- Lower half of a quadcopter's tail: encloses wiring and carries a cap with radio parts behind it.
- Datum: the bottom plate's top face, midway between two upright 5 mm posts that stand 22 mm apart. The plate ends 6.3 mm aft.
- Above: an upper housing rests on it at 17 mm and is itself held down by the deck.
- Behind: the cap, on a face leaning 13.4 degrees aft that passes 16.5 mm aft at 14 mm up. Two M2 screws, 8 mm apart, go in there from the front. The cap weighs about 11 g, or 5 N at 50 g.
- Inside: a 10 mm capacitor, axis 5 mm up, ends 10.7 mm ahead of the datum. Two 4.4 mm leads pass side by side, 7.2 mm between centres.
- Option: a 2 mm antenna rod held crosswise, 12.5 mm aft and 0.3 mm up.
- 400 a year.

This piece mixes a hollow box, a leaning wall and a keyhole clip, at only 400 a year. Sintered PA12 makes all three at once without tooling.

It needs no screws to the frame. Two 5.3 mm bores slide over the posts, and the upper housing traps it against the plate. A channel 13.6 mm wide runs through the middle: it clears the capacitor by 1.8 mm a side and passes the two leads, which are 11.6 mm wide together. The channel is open at the top, so the cap's screws can be reached before the housing goes on. Their heads bear on 1.5 mm of the rear wall.

Behind the plate's end, a block 26 mm wide has a 2.2 mm eye with a slit. The antenna rod slides into the eye from the side, and the thin cable at its middle follows through the slit; a drop of glue keeps the rod from creeping out. It can't be pushed in from above: the slit is 0.8 mm wide at its narrowest, and its jaws, the thinner one 2.9 mm thick, don't spring open to 2 mm. For the common 1.13 mm antenna cable the slit must be drawn 1.4 mm wide before the part is made. Without that option it stays empty. The shallow triangles in the flanks, 0.7 mm deep, carry no load and have no function.

CAD program (FreeCAD, mm):

```python
"""Tail base. Stands over the rear standoffs. Its keyhole clip is for a receiver with a T antenna, and is empty on this version.

The origin is the craft's: the brief's datum lies at X 0, Y 63.7, Z 8, with +Y aft and +Z up.
"""

import math
import FreeCAD as App
import Part
from FreeCAD import Vector

BOTTOM_T = 3
BOTTOM_Z = 5
ARM_Z = BOTTOM_Z + BOTTOM_T
SIDES = (1, -1)
M2_CLEAR = 2.3
M2_HEAD_BORE = 4.4
REAR_SCREW = (11, 63.7)
TAIL_Y = 70
STANDOFF_D = 5
TAIL_SEAM_Z, SEAM_W = 25, 0.4
TAIL_PLAN = [(18.6, 50), (15.9, TAIL_Y), (14.2, 79), (11.3, 85)]
TAIL_BACK = [(84.5, 40), (79, 17)]
TAIL_LOW_SIDE = [(50.5, ARM_Z), (50.5, 15), (60.2, 21.7), (60.4, TAIL_SEAM_Z), (85, TAIL_SEAM_Z), (85, 17), (71.3, 17), (TAIL_Y, ARM_Z)]
TAIL_TRIANGLES = [[(53.3, 11.8), (53.3, 14), (60, 18), (63.3, 17.5)], [(55.4, 9.8), (67.8, 16.8), (67, 9.8)]]
TAIL_CHANNEL_W, TAIL_CHANNEL_END = 13.6, 77
CLIP_SIDE, CLIP_W = [(TAIL_Y + 0.1, BOTTOM_Z), (80, BOTTOM_Z), (82.2, 10), (78.5, 13.5), (69, 13.5), (69, ARM_Z), (TAIL_Y + 0.1, ARM_Z)], 26
CLIP_EYE, CLIP_EYE_D, CLIP_SLIT = (76.2, 8.3), 2.2, [(75.8, 8.3), (76.4, 10.3), (72.8, 13.8), (74, 13.8), (77.3, 10.6), (76.7, 8.3)]
CAP_SCREW = (4, 22)


def outline(points):
    """A polygon face through the given points."""
    return Part.Face(Part.makePolygon([*points, points[0]]))


def plan(points, z, height):
    """(X, Y) at height z, extruded toward +Z."""
    return outline([Vector(x, y, z) for x, y in points]).extrude(Vector(0, 0, height))


def side(points, reach):
    """(Y, Z), extruded from -reach to +reach in X."""
    return outline([Vector(-reach, y, z) for y, z in points]).extrude(Vector(2 * reach, 0, 0))


def whole(half):
    """A half outline and its mirror image in the first coordinate."""
    return [*half, *((-a, b) for a, b in reversed(half) if a)]


def pairs(*points):
    return [(s * a, b) for a, b in points for s in SIDES]


def box(a0, a1, b0, b1):
    return [(a0, b0), (a1, b0), (a1, b1), (a0, b1)]


TAIL_BACK_ANGLE = math.atan2(TAIL_BACK[0][0] - TAIL_BACK[1][0], TAIL_BACK[0][1] - TAIL_BACK[1][1])
TAIL_BACK_Y = TAIL_BACK[1][0] + (CAP_SCREW[1] - TAIL_BACK[1][1]) * math.tan(TAIL_BACK_ANGLE)
# Points from the back face into the housing
TAIL_BACK_NORMAL = Vector(0, -math.cos(TAIL_BACK_ANGLE), math.sin(TAIL_BACK_ANGLE))


def behind_tail():
    """Side outline of all that lies behind the tail housing's back face."""
    (y1, z1), (y0, z0) = TAIL_BACK
    return [(2 * y1 - y0, 2 * z1 - z0), (y0, z0), (120, z0), (120, 2 * z1 - z0)]


def tail_skin(inset=0.0):
    return plan(whole([(x - inset, y) for x, y in TAIL_PLAN]), ARM_Z, 40)


dents = side(box(55, 90, TAIL_SEAM_Z - SEAM_W, TAIL_SEAM_Z), 20)
dents = dents.multiFuse([side(triangle, 20) for triangle in TAIL_TRIANGLES])
dents = dents.cut(tail_skin(0.7))

base = tail_skin().common(side(TAIL_LOW_SIDE, 20))
base = base.cut(side(behind_tail(), 20))
base = base.cut(dents)
base = base.fuse(side(CLIP_SIDE, CLIP_W / 2)).removeSplitter()
base = base.cut(side(CLIP_SLIT, 20))
base = base.cut(Part.makeCylinder(CLIP_EYE_D / 2, 40, Vector(-20, *CLIP_EYE), Vector(1, 0, 0)))
channel = [(49, ARM_Z - 1), (68.5, ARM_Z - 1), (69.5, 18.5), (TAIL_CHANNEL_END, 18.5), (TAIL_CHANNEL_END + 2, TAIL_SEAM_Z + 1), (49, TAIL_SEAM_Z + 1)]
base = base.cut(side(channel, TAIL_CHANNEL_W / 2))
base = base.cut(side([(52, ARM_Z), (52, 14.2), (59.5, 19.4), (59.5, ARM_Z)], 15.5))
for x, y in pairs(REAR_SCREW):
    base = base.cut(Part.makeCylinder(STANDOFF_D / 2 + 0.15, 40, Vector(x, y, 0)))
for x, z in pairs(CAP_SCREW):
    centre = Vector(x, TAIL_BACK_Y, z)
    base = base.cut(Part.makeCylinder(M2_CLEAR / 2, 8, centre - TAIL_BACK_NORMAL * 4, TAIL_BACK_NORMAL))
    base = base.cut(Part.makeCylinder(M2_HEAD_BORE / 2, 4, centre + TAIL_BACK_NORMAL * 1.5, TAIL_BACK_NORMAL))

result = base.removeSplitter()
Part.show(result)
```
